Small gear pinions in a robot hand overhang from their reducers, which cannot take the tooth forces. This bearing sits in the frame wall between reducer and gear and takes them instead. With the reducer's face as datum, the wall runs from 0 to 4.0 mm. The pinion has a hardened journal of 3.97 mm and a thrust collar of 7.45 mm, whose face is at 3.82. The wall may be bored to 6 mm, and recessed on the gear's side to 7.7 mm wide and 0.7 deep. Tooth forces reach about 540 N across the journal and 110 N of thrust for a few seconds, and the pinions turn at up to 212 rpm. It is greased for life. Nine hundred are needed each year.

Only a plain bearing fits a 6 mm bore round a 4 mm journal. I turn a flanged bush from phosphor bronze bar with a bore of 3.9, and ream it to 4.00 once it is pressed into the wall, for 0.03 of play. It is 3.7 mm long, ending 0.1 short of the reducer so that the two never touch.

The mean pressure is 540 / (4 × 3.7) = 36 MPa. The gear overhangs, so the front edge bears more than that, and wear there has to be tested.

The shank is 5.52 mm, pressed into a 5.5 bore, which leaves a wall of 0.76. So thin a wall passes the squeeze on: the bush's own bore closes by about 0.015, which would take half the play if it were reamed before. The flange is 0.5 thick and 7.3 across. It lies in the recess with its face at 3.8, so the collar runs on it with 0.02 of clearance. The flange's rim has 0.2 all round, as the shank alone locates the bush.

The part in CadQuery (millimetres):

```python
"""Pinion bush large."""

import cadquery as cq

WALL_FRONT, WALL_BACK, FLANGE = 7.1, 11.1, 7.7
PINION_BUSH, BUSH_FLANGE = (4, 5.5), 0.5  # it takes the tooth force off the reducer, and the pinion's thrust on its flange
COLLAR_SINK = 0.2  # the pinion's collar stands so far in the seat of that flange
PRESS = 0.02


def closed(profile):
    """A profile brought in to the axis at both ends."""
    return [(0, profile[0][1]), *profile, (0, profile[-1][1])]


CAP_PLAY = 0.4


def pinion_bush_profile():
    """(radius, z) of its outside, from the reducer's end to the flange's face."""
    face, shank, rim = WALL_BACK - WALL_FRONT - COLLAR_SINK, (PINION_BUSH[1] + PRESS) / 2, (FLANGE - CAP_PLAY) / 2
    return [(shank - 0.15, 0.1), (shank, 0.25), (shank, face - BUSH_FLANGE), (rim, face - BUSH_FLANGE), (rim, face)]


result = (
    cq.Workplane("XZ")
    .polyline(closed(pinion_bush_profile()))
    .close()
    .revolve(360, (0, 0, 0), (0, 1, 0))
    .faces(">Z")
    .workplane(origin=(0, 0, 0))
    .hole(PINION_BUSH[0])
)
```
